The cutting motor of a robotic mower hangs in this part, which slides up and down to set the cutting height.

Datum: the disc's axis and the blades' underside.
- Motor: 52 mm across, 50 mm long, shaft down, face at z 22. It has a shaft seal, a 20 mm spigot and four M4 threads on a 34 mm circle. Two take the motor's screws; the other two also hold a guard below.
- The turning disc hub reaches z 18.4.
- The chassis opening is 66 mm wide. Over the 40 mm travel it passes z 24 to 75.
- A rubber bellows comes up round the part from the chassis and ends at z 100, with a cuff for a 71 mm seat.
- A guide cap rests on top at z 103, with four 3.5 mm screws at x and y ±38.

Below the bellows it is wet with grass; inside must stay dry. The motor weighs 0.55 kg and gives 0.36 N m at peak. Build 20,000 a year.

A deep cup answers this: the motor stands inside on the floor, and the wet side sees only a smooth wall. I mould it in PA6-GF30, which is stiff and takes a motor's warmth.

The cup is 60 mm across at the bottom and widens upward by its draft. Where the chassis opening passes it measures at most 61.6 mm, so 2.2 mm remain all round. The wall is 2.5 mm and the floor 3 mm, from z 19 to 22, which keeps 0.6 mm above the hub.

The floor has a hole for the spigot and four for screws. A groove 1.5 mm deep round them takes an O-ring under the motor's face, so that water entering by these holes stops there.

At the top a 92 mm square flange meets the cap, with four screw bosses under its corners. A ring 71 mm across hangs under the flange as the bellows' seat. The roots of bosses and cup are rounded against cracks.

The part in build123d (millimetres):

```python
"""Carrier."""

import math
from build123d import *

SCREWS = {2.9: (2.3, 3.3, 6.4), 3.5: (2.8, 3.9, 7.4), 4.2: (3.3, 4.6, 8.6), 5: (4, 5.5, 10.4)}
WALL = 3
ROOT = WALL / 4
CARRIER_Z = 19
CARRIER_TOP = 103
CARRIER_D = 60
CAP_SCREW = 38
CUTTER_PCD = 34
CUFF_D = 71


def tan(degrees):
    return math.tan(math.radians(degrees))


def polar(radius, degrees):
    return radius * math.cos(math.radians(degrees)), radius * math.sin(math.radians(degrees))


def pairs(*points):
    """Each point, and its twin on the other side."""
    return [(x, side * y, *rest) for x, y, *rest in points for side in ((-1, 1) if y else (1,))]


def oblong(x0, x1, y0, y1, radius=0):
    return [(x0, y0, radius), (x1, y0, radius), (x1, y1, radius), (x0, y1, radius)]


def centred(length, width, radius=0, x=0, y=0):
    return oblong(x - length / 2, x + length / 2, y - width / 2, y + width / 2, radius)


def corners(points, z, inset):
    """Each corner (x, y, radius) moved inward by inset: its place, the ways in and out, and its new radius."""
    spots = [Vector(p[0], p[1], z) for p in points]
    hand = math.copysign(1, sum(a.cross(b).Z for a, b in zip(spots, spots[1:] + spots[:1])))
    for k, (spot, point) in enumerate(zip(spots, points)):
        come, go = (spot - spots[k - 1]).normalized(), (spots[(k + 1) % len(spots)] - spot).normalized()
        radius = point[2] if len(point) > 2 else 0
        if radius:
            radius = max(radius - inset * math.copysign(1, come.cross(go).Z * hand), 0.3)
        yield spot + Vector(0, 0, hand).cross(come + go) * (inset / (1 + come.dot(go))), come, go, radius


def contour(points, z=0, inset=0):
    """A closed outline of straight lines and rounded corners."""
    turns = []
    for spot, come, go, radius in corners(points, z, inset):
        half = math.acos(max(-1, min(1, come.dot(go)))) / 2
        reach = radius * math.tan(half)
        middle = spot + (go - come).normalized() * radius * (1 / math.cos(half) - 1) if reach > 1e-6 else None
        turns.append((spot - come * reach, middle, spot + go * reach))
    edges = []
    for (start, middle, end), after in zip(turns, turns[1:] + turns[:1]):
        if middle is not None:
            edges.append(Edge.make_three_point_arc(start, middle, end))
        if (after[0] - end).length > 1e-6:
            edges.append(Edge.make_line(end, after[0]))
    return Wire(edges)


def prism(points, z0, z1, inset=0):
    return Solid.extrude(Face(contour(points, z0, inset)), (0, 0, z1 - z0))


def turned(points):
    """A section (r, z, radius) revolved about z."""
    return Solid.revolve(Face(contour(points)).rotate(Axis.X, 90), 360, Axis.Z)


def peg(x, y, z0, z1, d, draft=0.0):
    """A round of diameter d at z1, growing by its draft toward z0."""
    plane, height = Plane((x, y, z1), z_dir=(0, 0, z0 - z1)), abs(z1 - z0)
    return Solid.make_cone(d / 2, d / 2 + height * tan(draft), height, plane) if draft else Solid.make_cylinder(d / 2, height, plane)


def ring(bore, outside, z0, z1):
    return turned(oblong(bore / 2, outside / 2, z0, z1))


def boss(x, y, root, face, screw):
    return peg(x, y, root, face, SCREWS[screw][2], 0.7)


def pilot(x, y, face, end, screw):
    """The cored hole of a boss, drafted, with a lead-in at its face."""
    r, way = SCREWS[screw][0] / 2 + 0.05, math.copysign(1, end - face)
    return Pos(x, y) * turned([(0, face - way), (r + 0.4, face - way), (r + 0.4, face), (r, face + way * 0.6), (r - abs(end - face) * tan(0.65), end), (0, end)])


def softened(solid, radius, way):
    """With the edges of its faces that look up (way 1) or down (way -1) rounded."""
    edges = [edge for face in solid.faces() if face.normal_at().Z * way > 0.3 for edge in face.edges()]
    return solid.fillet(radius, [edge for edge in edges if edges.count(edge) == 1])


def coved(base, radius, *shapes):
    """The base with these shapes joined to it, each by a fillet of that radius."""
    whole = one(base.fuse(*shapes))
    return whole.fillet(radius, new_edges(base, *shapes, combined=whole))


def rooted(post, z, radius):
    """A round post with a fillet at its root, where it stands on a level wall at z; its thin foot lies in that wall."""
    box = post.bounding_box()
    x, y, middle = box.center()
    way = math.copysign(1, middle - z)
    foot = peg(x, y, z, z - way * 1.2, box.size.X + 2 * radius + 0.6)
    return coved(foot, radius, one(post & peg(x, y, z - way * 0.6, z + way * 200, 200)))


def add_coved(builder, radius, *shapes):
    """Adds bosses or ribs to a piece, and rounds their roots."""
    add(coved(one(builder.part), radius, *shapes), mode=Mode.REPLACE)


def one(shape):
    """The largest solid of a shape, without the offcuts."""
    solids = shape.solids()
    return max(solids, key=lambda solid: solid.volume) if len(solids) > 1 else solids[0]


def motor_screws(pcd):
    return [polar(pcd / 2, a) for a in (45, 225, 135, 315)]


def carrier_form(inset):
    return peg(0, 0, CARRIER_TOP + inset, CARRIER_Z + inset * 1.2, CARRIER_D - 2 * inset, 0.8)


def cap_screws():
    return pairs((-CAP_SCREW, CAP_SCREW), (CAP_SCREW, CAP_SCREW))


with BuildPart() as carrier:
    add(prism(centred(92, 92, 8), CARRIER_TOP - WALL, CARRIER_TOP))
    add_coved(carrier, ROOT, ring(CUFF_D - 4.4, CUFF_D, CARRIER_TOP - 11, CARRIER_TOP - 1), *(boss(x, y, CARRIER_TOP - 1, CARRIER_TOP - 11, 3.5) for x, y in cap_screws()))
    add(rooted(softened(carrier_form(0), 1.2, -1), CARRIER_TOP - WALL, 1.2))
    add([softened(carrier_form(2.5), 1.25, -1), peg(0, 0, 0, 30, 20.1), ring(44.4, 49.8, CARRIER_Z + WALL - 1.5, CARRIER_Z + WALL + 1),
         *(peg(x, y, 0, 30, 4.4) for x, y in motor_screws(CUTTER_PCD)), *(pilot(x, y, CARRIER_TOP, CARRIER_TOP - 12, 3.5) for x, y in cap_screws())], mode=Mode.SUBTRACT)

result = one(carrier.part)
```
